- Closes the opening in the underside of a robot's forearm, where a belt drive hangs out. Dust and splashes must stay out (IP54).
- Datum: forearm's underside z = 0, elbow axis, x toward the tool.
- Opening: 89 mm wide, rounded about the axis at the back, square in front at x = 161.
- Threads: M3, 7 mm deep, at (14, ±53.5) and (169, ±46).
- Turning parts reach z = −7.5. The largest is a pulley of Ø60.4 at x = 117.
- Neighbour in front: a plate that starts at x = 189.
- It may hang 20 mm deep. It comes off for belt service, and carries no load.
- 150 a year.

Depth is set by the turning parts: they reach 7.5 mm down, so the inside floor lies at 10 mm and the outside at 12.5 mm, with a 2.5 mm wall.

In plan the pan follows the opening, 99.2 mm wide and ending at x = 172.4, so its rim overlaps the opening's edge by 5.1 mm at the sides and back, and by 11.4 mm in front. A 1 mm rebate in that rim holds a 1.5 mm foam gasket, which is squeezed by a third when the rim meets the casting. The sides slope inward toward the floor, but end in an upright land of 1 mm at the top, because a feather edge would chip.

Four ears, 2 mm thick, reach the threads outside the gasket, so the screws need no seals. The screw heads stand at least 1.4 mm clear of the slope.

Sloping walls, ears and rebate come in one print from PA12 powder, with no tool to make for 150 a year. The pan is then smoothed and painted.

The model, in build123d:

```python
"""Pan. The tool lies toward -X here, so the brief's x has its sign changed."""

from build123d import *

PAN_H, PAN_LAND = 12.5, 1                   # its slope ends in an upright land
PAN_RIM = (-174, 50, 22)                    # front, half width, corner radius
PAN_FLOOR = (-154, 45, 17)
ON_FLOOR = (Align.CENTER, Align.CENTER, Align.MIN)
CLEAR = {3: 3.4, 4: 4.5, 5: 5.5}


def both_sides(*points):
    return [(x, way * y) for x, y in points for way in (1, -1)]


COVER_WALL = 2.5
EAR_T = 2
FOAM_REBATE = 1
PAN_SCREWS = both_sides((-14, 53.5), (-169, 46))


def rounds(points, d, low, high, mode=Mode.ADD):
    """Upright cylinders between two heights."""
    with Locations(*[(x, y, low) for x, y in points]):
        Cylinder(d / 2, high - low, align=ON_FLOOR, mode=mode)


def cut_rounds(points, d, low, high):
    rounds(points, d, low, high, Mode.SUBTRACT)


def slab(sketch, low, high, mode=Mode.ADD):
    """Extrudes a plan between two heights."""
    extrude(Pos(0, 0, low) * sketch, high - low, dir=(0, 0, 1), mode=mode)


def d_plan(round_x, half, flat_x, corner=0.0):
    """Plan with a half round end about round_x and a square end at flat_x."""
    way = 1 if round_x > flat_x else -1
    with BuildSketch() as sketch:
        with BuildLine():
            ThreePointArc((round_x, -half), (round_x + way * half, 0), (round_x, half))
            Polyline((round_x, half), (flat_x, half), (flat_x, -half), (round_x, -half))
        make_face()
        if corner:
            fillet(sketch.vertices().filter_by(lambda v: abs(v.X - flat_x) < 0.01), corner)
    return sketch.sketch


def pan_skin(inset=0.0, above=0.0):
    """The pan under the forearm, hanging from z = 0."""
    def section(z):
        front, half, corner = (a - (b - a) * z / PAN_H for a, b in zip(PAN_RIM, PAN_FLOOR))
        return Pos(0, 0, z) * d_plan(0, half - inset, front + 2 * inset, corner - inset)
    with BuildPart() as part:
        loft([section(inset - PAN_H), section(above)], ruled=True)
        fillet(part.edges().group_by(Axis.Z)[0], 3 - inset / 2)
    return part.part


def ears(screws, low, high, toward, width=8):
    """Lugs from a cover's wall out to its screws; toward gives a point in the wall for each."""
    with BuildSketch() as lugs:
        for screw in screws:
            a, b = Vector(*screw), Vector(*toward(*screw))
            SlotCenterPoint((a + b) / 2, a, width)
    slab(lugs.sketch, low, high)


def pan_plan(inset):
    front, half, corner = PAN_RIM
    return d_plan(0, half - inset, front + 2 * inset, corner - inset)


with BuildPart() as room:
    add(pan_skin(COVER_WALL, 1))
    slab(pan_plan(5.5), -PAN_H, 0, Mode.INTERSECT)          # rim for the gasket
    slab(pan_plan(2.2), -FOAM_REBATE, 0)
with BuildPart() as part:
    add(pan_skin(above=-PAN_LAND))
    extrude(part.faces().sort_by(Axis.Z)[-1], PAN_LAND)
    ears(PAN_SCREWS, -EAR_T, 0, lambda x, y: (x + 4 * (x < PAN_FLOOR[0]), y * 0.9))
    add(room.part, mode=Mode.SUBTRACT)
    cut_rounds(PAN_SCREWS, CLEAR[3], -EAR_T, 0)
    cut_rounds(PAN_SCREWS, 6.2, -PAN_H, -EAR_T)

result = part.part
```
